- Locks the setting knob of an air regulator with a 5 mm padlock. Pushed by thumb, 12 mm forward to lock. Heights count from the knob's slot floor, on the spindle's axis.
- Knob: 50 mm across. Its T-slot, open front and rear, is 19.2 mm wide up to 2.3 mm, then about 17 mm wide up to the crown at 16.8 mm. Two grooves, 0.7 mm deep and 13.8 mm long, cross the floor 6 and 18 mm in front of the axis.
- Spindle: 4.8 mm neck up to 3.0 mm, then a 6.8 mm head up to 7.3 mm.
- Unlocked: the knob lifts 4 mm over the head.
- Locked: a hand's pull may raise the knob by less than 2.8 mm. The shackle passes crosswise in front of the knob.
- Workshop use, 0 to 50 °C; 20,000 a year.

The slide must let the spindle's head through in one position and catch it in the other. A keyhole in its sole does this: an 8 mm hole passes the 6.8 mm head, and a 5.2 mm slot takes only the neck. The 2 mm sole then stops the knob after about 1 mm of lift, well under 2.8 mm.

It is injection moulded in acetal, which slides well and bends without cracking. Pockets from both sides leave a 2 mm middle web, so walls stay even. The web is cut away over 19 mm, which gives the head its 12 mm of travel with 0.2 mm to spare.

The 6.5 mm padlock eye is in the web, 17.5 mm in front of the axis. Pushed forward, it stands clear of the knob.

Two leaves cut free in the sole click into the knob's grooves. Lifting the bump 0.7 mm, 14 mm from the root, strains the leaf 3 × 2 × 0.7 / (2 × 14²) = 1.1 %. The top follows the knob's crown.

The model, in CadQuery:

```python
"""Lock slide, in its unlocked place. z counts from the sole's underside, 0.1 mm above the knob's slot floor; the front is toward -y."""

from math import asin, cos, radians, sin, tan
import cadquery as cq

DRAFT = 1
DEEP_DRAFT = 0.55
PLAY = 0.2  # a side, between mouldings
NECK_D = 4.8
HEAD_D = 6.8
KNOB_Z = 57
KNOB_D = 51.4
KNOB_H = 75.5
KNOB_CROWN = 3.5
GRIP_H = 58
SLIDE_Z, SLIDE_W, SLIDE_FOOT_W, SLIDE_WALL = 119.3, 16.4, 18.8, 2
LOCK_TRAVEL, EYE_D, EYE_Y = 12, 6.5, -17.5  # padlock eye
DETENT_X, DETENT_Y, DETENT_W, DETENT_L, DETENT_H, SLIT = 5.4, -6, 2.4, 14, 0.8, 1  # two leaves in the slide's sole
DETENT = [(-DETENT_H - 0.2, 0), (-0.2, -DETENT_H), (0.2, -DETENT_H), (DETENT_H + 0.2, 0)]


def lean(length):
    return length * tan(radians(DEEP_DRAFT))


def pad(w, h, start, end):
    """A rectangular boss or pocket along z."""
    return cq.Workplane("XY", origin=(0, 0, start)).rect(w, h).extrude(end - start)


def knob_form():
    """The knob's crowned outside."""
    r = KNOB_D / 2
    top_r = r - lean(GRIP_H) - 0.3
    crown_r = (top_r**2 + KNOB_CROWN**2) / (2 * KNOB_CROWN)
    half = asin(top_r / crown_r) / 2
    top = KNOB_H + KNOB_CROWN
    return (
        cq.Workplane("XZ")
        .moveTo(0, 0)
        .lineTo(r, 0)
        .lineTo(r - lean(GRIP_H), GRIP_H)
        .lineTo(top_r, KNOB_H)
        .threePointArc((crown_r * sin(half), top - crown_r * (1 - cos(half))), (0, top))
        .close()
        .revolve(360, (0, 0, 0), (0, 1, 0))
    )


def keyhole():
    """Lets the spindle's head through at one end only; slits free the two detent leaves"""
    depth = SLIDE_WALL + PLAY
    root = DETENT_Y - DETENT_L
    neck_l = LOCK_TRAVEL + NECK_D / 2
    leaves = (
        cq.Workplane("XY")
        .center(0, root + (DETENT_L + SLIT) / 2)
        .rarray(2 * DETENT_X, 1, 2, 1)
        .rect(DETENT_W, DETENT_L + SLIT)
        .extrude(depth)
    )
    slits = (
        cq.Workplane("XY")
        .center(0, root + DETENT_L / 2 + SLIT)
        .rarray(2 * DETENT_X, 1, 2, 1)
        .rect(DETENT_W + 2 * SLIT, DETENT_L + 2 * SLIT)
        .extrude(depth)
        .cut(leaves)
    )
    return (
        cq.Workplane("XY")
        .circle(HEAD_D / 2 + 0.6)
        .extrude(depth)
        .union(pad(NECK_D + 2 * PLAY, neck_l, 0, depth).translate((0, neck_l / 2, 0)))
        .union(slits)
    )


slide = (
    pad(SLIDE_W, KNOB_D, 0, 20)
    .union(pad(SLIDE_FOOT_W, KNOB_D, 0, SLIDE_WALL))
    .intersect(knob_form().translate((0, 0, KNOB_Z - SLIDE_Z)))
)

# cored from both sides
pocket = (
    cq.Workplane("YZ", origin=(-SLIDE_W / 2, 0, 0))
    .polyline([(-21.8, SLIDE_WALL), (21.8, SLIDE_WALL), (21.8, 11.7), (8, 14.1), (-8, 14.1), (-21.8, 11.7)])
    .close()
    .extrude((SLIDE_W - SLIDE_WALL) / 2, taper=DRAFT)
    .edges("not <X")
    .fillet(SLIDE_WALL / 2)
)
slide = slide.cut(pocket).cut(pocket.rotate((0, 0, 0), (0, 0, 1), 180))

eye = cq.Workplane("YZ").moveTo(EYE_Y, 6.5).circle(EYE_D / 2).extrude(SLIDE_WALL, both=True)
slide = slide.cut(eye)

# room for the spindle's head, which stops the slide when unlocked; when locked, the neck meets the slot's end first
head_room = pad(2 * SLIDE_WALL + PLAY, LOCK_TRAVEL + HEAD_D + PLAY, SLIDE_WALL, 8)
slide = slide.cut(head_room.translate((0, LOCK_TRAVEL / 2, 0))).cut(keyhole())

detent = (
    cq.Workplane("YZ", origin=(0, DETENT_Y, 0))
    .polyline(DETENT)
    .close()
    .extrude(DETENT_W / 2, both=True)
)
for x in (-DETENT_X, DETENT_X):
    slide = slide.union(detent.translate((x, 0, 0)))

result = slide
```
